Two aluminium plates, each 3 mm thick, enclose the drum of a small cord clutch. Three of these parts hold them apart and in line.

Requirements:
- 14 mm between the plates' inner faces. The bearings in both plates share one shaft, so spacing and alignment count.
- Each plate offers a round seat at every place, 5.0 mm across and 1 mm deep.
- A countersunk M2.5 × 8 screw comes through each plate from outside and reaches 6 mm past the bottom of the seat.
- The cord's pull pushes and twists one plate against the other; the worst placed of the three takes 125 N sideways.
- The clutch is opened for service, so the joint must come apart and go back in line.
- Low mass; worn on the leg, near sweat.
- 120 a year.

Spacing comes from the length and alignment from the ends, so one plain turned rod can do both. It is 16 mm long: 14 mm between the plates and 1 mm in each seat. At 4.96 mm diameter it enters the 5 mm seats with 0.04 mm of play, and 0.4 mm chamfers help it in when the clutch is closed again.

The side force is 125 N on the worst post. With both ends held, bending is 125 × 14 / 2 = 875 N mm, and 875 / 11.2 mm³ gives 78 MPa. 6061-T6 bears that at a third of steel's weight.

The 2.05 mm tap drill goes right through, which saves a second drilling. Each end is then tapped 6.8 mm deep for the screw's 6 mm. The two screws' tips stay about 4 mm apart and cannot meet.

The part in CadQuery (millimetres):

```python
"""Post."""

import cadquery as cq

CORE = {2: 1.6, 2.5: 2.05, 3: 2.5, 4: 3.3}  # tap drill
GAP = 14
POST_D = 5
POST_SEAT = 1
POST_TAP = 6.8
POST_L, POST_PLAY, POST_EDGE = GAP + 2 * POST_SEAT, 0.04, 0.4

post = (
    cq.Workplane("XY")
    .circle((POST_D - POST_PLAY) / 2)
    .extrude(POST_L)
    .edges("%CIRCLE")
    .chamfer(POST_EDGE)
    .faces(">Z")
    .workplane()
    .hole(CORE[2.5])
    .faces(">Z")
    .workplane()
    .hole(2.5, POST_TAP)
    .faces("<Z")
    .workplane()
    .hole(2.5, POST_TAP)
)

result = post
```
